This part carries the live parts of one pole of a 12 kV vacuum circuit breaker above an earthed tank floor, in SF6, and screens them from the next pole, 135 mm away; they reach x = ±169 and y = ±38, and are lowered in from above, most of them as one assembly. From the interrupter's axis, midway along the live parts, z up, it holds a 68 mm steel end cap at x = −7 to 3, a 12 mm rocker pivot at x = −102, z = 36, and a 74 mm wide stem support on z = −56, its back at x = 136.9, with two M8 screws from below at x = 128.9, y = ±20. M8 studs stand at x = ±70, y = ±55 on the floor at z = −113.6, which a 28 mm high earthed angle crosses at x = 0 to 28, an 18 mm conductor enters each end from a bushing that stops at x = ±180, the support pushes 1,690 N towards +x and the 2:1 rocker 1.5 × 1,690 = 2,500 N towards −x; 4,500 are needed a year.

The part must insulate and also close the loop of the contact force, so it is one epoxy casting, gelled under pressure. It is a tray, 354 × 88 mm, with sides 6 mm thick at the floor, open at the top for the finished assembly.

- **Contact force:** thickened side walls behind the stem support overlap it by at least 7 mm a side. They take the 1,690 N directly, so the two foot screws need not.
- **Pivot:** each boss gives 9.2 mm of bore, so 2,500 N / (2 × 9.2 × 12) = 11 MPa.
- **Interrupter:** a cradle, 7 mm thick at its root, touches only the steel cap and leaves the ceramic free.
- **Conductors:** the end slots are 26 mm wide at the axis, 4 mm clear of the rod at its sides and below. They run out at the top, so the mould needs no end slides.
- **Earth:** pedestals lift the tray's underside 52 mm off the floor, and the keel clears the angle on it by 8.6 mm. A 15 mm shroud surrounds the live screw heads.

The feet are 132 mm across, which leaves 3 mm between poles.

With upright walls the part would jam on the mould's core: the pocket is 109 mm deep, and the epoxy shrinks onto the core. So the pocket's sides and ends and the cradle have 0.5° of draft; only the buttresses' faces towards the stem support are upright. This takes 1 mm off each wall at the rim, and 0.8 mm off each at the pivot. The rocker's designer is therefore asked for a hub 0.8 mm longer at each end, 77 mm in all, which keeps its play at 0.3 mm a side. The epoxy also shrinks onto the mould between the pedestals and inside the shroud, so the pedestals' flanks and the shroud's inside have the same draft.

CAD program (CadQuery, mm):

```python
"""Insulating box. Its origin lies on the pole's axis."""

import math
import cadquery as cq

GA10 = 3.42
PL16 = 15.88
CLEAR = {3: 3.4, 4: 4.5, 5: 5.5, 6: 6.6, 8: 9, 10: 11, 12: 13.5}
STUD_HOLE = {5: 6, 6: 7.5, 8: 9.5}  # with room for a weld stud's scatter
STUD_RECESS = 14
WALL = GA10
TANK_Z = 75
FLOOR_Z = TANK_Z + WALL
POLE_Z = 192
GAP, WIPE, POLE_X = 9, 3, -7  # the last: x of the interrupter's moving end
BOTTLE_L = 120
CAP_H = 10
STEM_END = -35
CAP_D = 68
FIXED_END = BOTTLE_L + 3
FOIL_T = 5
SEAT_X, CONTACT_SPRING = STEM_END - 4, (32, 6, 48)  # outside, wire, fitted length
SPOOL_L = 28
SPOOL_X = SEAT_X - CONTACT_SPRING[2] - SPOOL_L / 2
BLOCK_X = 155
LOOP_X = POLE_X + FIXED_END
SUPPORT_X = LOOP_X + FOIL_T
SUPPORT_SCREW = 20
TRAY_L, TRAY_W, TRAY_FLOOR, TRAY_TOP, TRAY_T, TRAY_END, BUTTRESS = 354, 88, 136, 245, 6, 5, 9
TRAY_STUDS, TRAY_TOE, PIVOT_L = [(s * 70, t * 55) for s in (-1, 1) for t in (-1, 1)], 14, TRAY_W + 8
ROCKER_SHORT = 36
PIVOT_D = 12
ROCKER_X = POLE_X + SPOOL_X + (GAP + WIPE) / 2
DRAFT = math.tan(math.radians(0.5))  # where the epoxy shrinks onto the mould


def arm(plane, p, r1, q, r2):
    """Two circles, q straight above p, and their tangents."""
    lean = math.asin((r2 - r1) / (q[1] - p[1]))
    c, s = math.cos(lean), math.sin(lean)
    return (
        plane.moveTo(p[0] + r1 * c, p[1] - r1 * s)
        .lineTo(q[0] + r2 * c, q[1] - r2 * s)
        .threePointArc((q[0], q[1] + r2), (q[0] - r2 * c, q[1] - r2 * s))
        .lineTo(p[0] - r1 * c, p[1] - r1 * s)
        .threePointArc((p[0], p[1] - r1), (p[0] + r1 * c, p[1] - r1 * s))
        .close()
    )


def flanks(plane, w, z0, z1):
    """A section w wide at z0, which narrows by the draft towards z1."""
    end = w / 2 - abs(z1 - z0) * DRAFT
    return plane.polyline([(-w / 2, z0), (w / 2, z0), (end, z1), (-end, z1)]).close()


def bore(d, z0, z1, places):
    """Drills along z, to be cut from the part."""
    return cq.Workplane("XY", origin=(0, 0, z0)).pushPoints(places).circle(d / 2).extrude(z1 - z0)


SUPPORT_FEET = [(SUPPORT_X + PL16 / 2, s * SUPPORT_SCREW) for s in (-1, 1)]

floor, top, sole = TRAY_FLOOR - POLE_Z, TRAY_TOP - POLE_Z, FLOOR_Z - POLE_Z

box = (
    cq.Workplane("XY", origin=(0, 0, floor - TRAY_T))
    .rect(TRAY_L, TRAY_W)
    .extrude(top - floor + TRAY_T)
    .edges("|Z")
    .fillet(12)
    .edges(">Z or <Z")  # the draft thins the rim, so only its outside is rounded
    .fillet(2)
)
opening = 2 * (top - floor) * DRAFT  # the pocket is so much wider at its rim than on its floor
pocket = (
    flanks(cq.Workplane("YZ", origin=(-TRAY_L / 2, 0, 0)), TRAY_W - 2 * TRAY_T + opening, top, floor)
    .extrude(TRAY_L)
    .intersect(
        flanks(cq.Workplane("XZ", origin=(0, TRAY_W / 2, 0)), TRAY_L - 2 * TRAY_END + opening, top, floor)
        .extrude(TRAY_W)
    )
    .edges("not(>Z or <Z)")
    .fillet(12 - TRAY_T)
)
# buttresses take the contact force from the stem support; their faces towards it are upright
buttresses = (
    cq.Workplane("XY", origin=(SUPPORT_X + PL16 + TRAY_W / 2, 0, floor))
    .rect(TRAY_W, TRAY_W)
    .extrude(top - floor)
    .cut(
        flanks(cq.Workplane("YZ"), TRAY_W - 2 * (TRAY_T + BUTTRESS) + opening, top, floor)
        .extrude(TRAY_L)
    )
    .edges("<X")
    .filter(lambda e: abs(e.Center().y) < 30)
    .fillet(1.5)
)
box = box.cut(pocket.cut(buttresses))

# a keel, and a shroud round the live screw heads
under = cq.Workplane("XY", origin=(0, 0, floor - TRAY_T))
shroud = under.center(SUPPORT_FEET[0][0], 0)
keel = (
    under.rect(2 * BLOCK_X, TRAY_T)
    .extrude(-15)
    .union(shroud.slot2D(2 * SUPPORT_SCREW + 27, 27, 90).extrude(-15, combine=False))
    .cut(
        cq.Workplane("XY", origin=(SUPPORT_FEET[0][0], 0, floor - TRAY_T))
        .slot2D(2 * SUPPORT_SCREW + 19, 19, 90)
        .workplane(offset=-15)
        .slot2D(2 * SUPPORT_SCREW + 19 + 30 * DRAFT, 19 + 30 * DRAFT, 90)
        .loft(ruled=True)
    )
)
box = box.union(keel)

# bosses for the rocker's pivot
bosses = (
    cq.Workplane("XZ", origin=(ROCKER_X, PIVOT_L / 2, ROCKER_SHORT))
    .circle(PIVOT_D)
    .extrude(PIVOT_L)
)
box = box.union(bosses.cut(pocket))

# the cradle takes the drawn end cap, and leaves the fired ceramic free
cradle = (
    flanks(
        cq.Workplane("XZ", origin=(POLE_X + 2 + (CAP_H - 3) / 2, (TRAY_W - TRAY_T) / 2, 0)),
        CAP_H - 3, floor, floor + 40,
    )
    .extrude(TRAY_W - TRAY_T)
    .cut(
        cq.Workplane("YZ", origin=(POLE_X + 2, 0, 0))
        .circle((CAP_D + 0.2) / 2)
        .extrude(CAP_H - 3)
    )
)
box = box.union(cradle)

# for the conductors
conductors = arm(cq.Workplane("YZ", origin=(-TRAY_L, 0, 0)), (0, 0), 13, (0, top), 14).extrude(2 * TRAY_L)
box = box.cut(conductors)

# pedestals, their flanks cut to the draft from 24 thick at the tray
half = [(66, sole), (66, sole + TRAY_TOE), (28, sole + TRAY_TOE), (28, floor - TRAY_T)]
pedestal = (
    cq.Workplane("YZ", origin=(-15, 0, 0))
    .polyline(half + [(-y, z) for y, z in half[::-1]])
    .close()
    .extrude(30)
    .edges("|X")
    .filter(lambda e: abs(e.Center().z - sole - TRAY_TOE) < 0.1 and abs(e.Center().y) < 30)
    .fillet(8)
    .edges("|X")
    .edges(">Y or <Y")
    .edges(">Z")
    .fillet(2)
    .intersect(
        flanks(cq.Workplane("XZ", origin=(0, TRAY_W, 0)), 24, floor - TRAY_T, sole)
        .extrude(2 * TRAY_W)
    )
)
for x in (-70, 70):
    box = box.union(pedestal.translate((x, 0, 0)))

box = (
    box.cut(bore(STUD_HOLE[8], sole, sole + TRAY_TOE, TRAY_STUDS))
    .cut(bore(STUD_RECESS, sole, sole + 1, TRAY_STUDS))
    .cut(bore(CLEAR[8], floor - TRAY_T, floor, SUPPORT_FEET))
    .cut(
        cq.Workplane("XZ", origin=(ROCKER_X, PIVOT_L / 2, ROCKER_SHORT))
        .circle(PIVOT_D / 2)
        .extrude(PIVOT_L)
    )
)

result = box
```
